- Stops 21 MPa oil from passing round a shaft from one chamber to the other, or out along it, at each end of a swinging rotor.
- Datum: the end face of the rotor's hub, radius 21.8 mm. A ground shaft of radius 19.5 mm comes out of it.
- The fixed end plate has a recess of radius 21.8 mm, its floor 2.4 mm from the datum. In that floor is a socket of radius 20.04 mm, 0.8 mm deeper.
- Past the socket, the plate clears the shaft by 0.15 mm.
- An O-ring, 40 mm bore and 1.5 mm cord, belongs in the recess. It needs 1.2 mm of height and mustn't rub on the rotor.
- The vane's own seals end on this one at radius 21.8 mm, so no step is allowed there.
- The plate bulges slightly under pressure.
- 24 a year.

Two surfaces move here, the hub's face and the shaft, so the seal is an L that covers both. It is turned from PTFE, which slides with little friction. A round part needs no tooling at 24 a year.

The flange is 1.2 mm thick. That leaves exactly 1.2 mm to the recess's floor for the O-ring, which presses the flange onto the hub and, once oil pressure acts, the sleeve onto the shaft. It stands still itself. The flange's rim has the hub's own radius, 21.8 mm, so the vane's seals meet a level surface.

The sleeve has a wall of about 0.5 mm and lies 0.01 mm off the shaft. It reaches 3.05 mm from the datum, 0.65 mm into the socket. If the plate bulges away, the sleeve still covers the gap, and the O-ring can't be pushed out along the shaft. At the socket's bottom 0.15 mm stays free, so the sleeve never carries the plate.

CAD program (build123d, mm):

```python
"""Large hub seal."""

import math
from types import SimpleNamespace as Sizes
from build123d import *

RUN = 0.04
GROOVE_H = 1.2
SHOULDER = 18.5
CUP_SHIM = 0.5
HUB_SEAL = Sizes(wide=2.3, flange=1.2, sleeve=0.5, socket=0.8)   # an L of PTFE in the corner between the hub's end and the shaft, on an O-ring; its sleeve reaches past that into a socket
FOOT_ROW = 9


def vane_sizes(**given):
    v = Sizes(**given)
    v.face = SHOULDER + v.width                           # outer face of each bearing
    v.hub = v.land + HUB_SEAL.wide                        # flush with the hub seals' rims, on which the vane's and the abutment's seals end
    v.energiser = 2 * (v.land + HUB_SEAL.sleeve)          # bore of the hub seals' O-rings
    v.k5 = v.journal + 0.012                              # the journals as turned
    v.race = round(v.journal + 0.32 * (v.seat - v.journal), 1)
    v.bolts = [(v.bolt_r * math.cos(math.radians(a)), v.bolt_r * math.sin(math.radians(a))) for a in v.bolt_angles]
    v.port_y = v.bolts[-1][1] - (v.rim - v.bolt_r)        # the face of the P and T ports, flush with the nearest lobe
    v.blank = v.rim + (v.wall < v.rim)                    # the end plates as turned, before their lobes are milled
    v.foot_holes = [(u, w) for u in (-v.foot_span, v.foot_span) for w in (-FOOT_ROW, FOOT_ROW)]
    return v


LARGE = vane_sizes(name="Large", bore=36, land=19.5, hollow=25, relief=3, bearing="32907", cup_shim=CUP_SHIM, journal=35, seat=55, width=14, rim=55, wall=46, boss=32, flange=8, nut=12,
                   bolt=6, bolt_r=47, bolt_len=50, bolt_angles=[a for a in range(30, 360, 30) if a != 180],
                   pad=58, pad_half=18, flip=180, foot_angle=180, foot=58, foot_w=72, foot_screw=6, foot_span=30, teeth=12, draw=10, draw_len=100,
                   stop_tip=27, stop_arc=28, stop_root=2.5)
TURNED = []


def outline(*corners):
    """A polygon; a corner's third number is its radius."""
    with BuildSketch(mode=Mode.PRIVATE) as sketch:
        with BuildLine():
            Polyline(*[c[:2] for c in corners], close=True)
        make_face()
        for c in corners:
            if len(c) > 2 and c[2]:
                fillet(sketch.vertices().sort_by_distance((c[0], c[1], 0))[0], c[2])
    return sketch.sketch


def turn(*section):
    """A section of (radius, z) revolved about z."""
    TURNED.append(section)
    revolve(outline(*section).moved(Plane.XZ.location).faces(), Axis.Z)


v = LARGE

bore, neck, flange = v.land + RUN / 4, v.energiser / 2, HUB_SEAL.flange
top = flange + GROOVE_H + HUB_SEAL.socket - 0.15
with BuildPart() as seal:
    turn((bore, 0), (v.hub, 0), (v.hub, flange), (neck, flange), (neck, top), (bore, top))

result = seal.part
```
